- Holds a standard servo in front of a gripper's base.
- Datum: middle of the servo case, which is 40 x 20 mm and passes through the piece.
- The servo's lugs, 54.5 x 20 mm overall, rest on the front. Their holes lie at (±24, ±5) mm and take M3 screws with nuts behind.
- Three standoffs end behind it, at (±17, -16.4) and (0, 19.1) mm, and take M3 screws from the front.
- From standoff ends to lugs is 8 mm. Two identical pieces, stacked, fill it.
- The servo's output shaft sits in a bearing of its own, so the case must be able to shift a little before its screws are tightened.
- Load: 1.96 N m of servo reaction at stall.
- 1,600 a year for 800 grippers.

Two alike in a stack of 8 mm makes each one 4 mm sheet. It is laser-cut acetal, all through cuts, with 3.2 mm holes for the M3 screws.

The window is 40.6 x 20.6 mm. The 0.3 mm on each side lets the output shaft find its own centre before the lug screws are tightened. Those screws then hold the torque: two at opposite corners, 49 mm apart, carry 1960 / 49 = 40 N each.

The body is 58 x 30 mm. It extends past the lugs at both ends and leaves 4.7 mm rails along the case. The standoffs lie outside this rectangle, so three rounded ears, 9 mm wide, reach out to them and leave 2.9 mm round each hole. The upper ear stands alone in the middle of a long side, and its inner corners have 3 mm radii to spread the load into the rail.

The model, in CadQuery:

```python
"""Servo frame."""

from math import acos, cos, degrees, radians, sin
import cadquery as cq


def polar(radius, angle):
    return cq.Vector(radius * cos(radians(angle)), radius * sin(radians(angle)))


def both_sides(x, y):
    return [(side * x, y) for side in (-1, 1)]


FRAME_T = 4
CLEAR = {2.5: 2.7, 3: 3.2, 4: 4.3, 5: 5.1}
INNER_PIVOT, HEEL = cq.Vector(12, 55), cq.Vector(30, -11)
CRANK_PIVOT = INNER_PIVOT + HEEL
MODULE = 2
MESH_SLACK = 0.02
PINION_Z = 12
SECTOR_Z = 22
PINION_TO_CRANK = MODULE * (PINION_Z + SECTOR_Z) / 2 + MESH_SLACK
SHAFT_X = 10.2
SHAFT = CRANK_PIVOT - polar(PINION_TO_CRANK, degrees(acos((CRANK_PIVOT.x - SHAFT_X) / PINION_TO_CRANK)))
SERVO_L = 40
SERVO_W = 20
LUG_HOLES = [(24 * a, 5 * b) for a, b in ((-1, 1), (1, -1), (-1, -1), (1, 1))]
FRAME_L, FRAME_W, EAR_W, SERVO_ROOM = 58, 30, 9, 0.6
PILLARS = [*both_sides(17, 15.5), (0, 51)]

ears = [(x, y - SHAFT.y) for x, y in PILLARS]

frame = cq.Workplane("XY").box(FRAME_L, FRAME_W, FRAME_T).edges("|Z").fillet(4)
for x, y in ears:
    ear = (
        cq.Workplane("XY")
        .center(x, y * 0.75)
        .slot2D(abs(y) / 2 + EAR_W, EAR_W, 90)
        .extrude(FRAME_T / 2, both=True)
    )
    frame = frame.union(ear)

# inner corners where the top ear meets the frame
frame = (
    frame.edges("|Z")
    .edges(cq.selectors.BoxSelector((-EAR_W, FRAME_W / 2 - 1, -1), (EAR_W, FRAME_W / 2 + 1, 1)))
    .fillet(3)
)

servo_window = (
    cq.Workplane("XY")
    .box(SERVO_L + SERVO_ROOM, SERVO_W + SERVO_ROOM, 2 * FRAME_T)
    .edges("|Z")
    .fillet(1)
)
frame = frame.cut(servo_window)

frame = (
    frame.faces(">Z")
    .workplane(origin=(0, 0, 0))
    .pushPoints(ears + LUG_HOLES)
    .hole(CLEAR[3])
)

result = frame
```
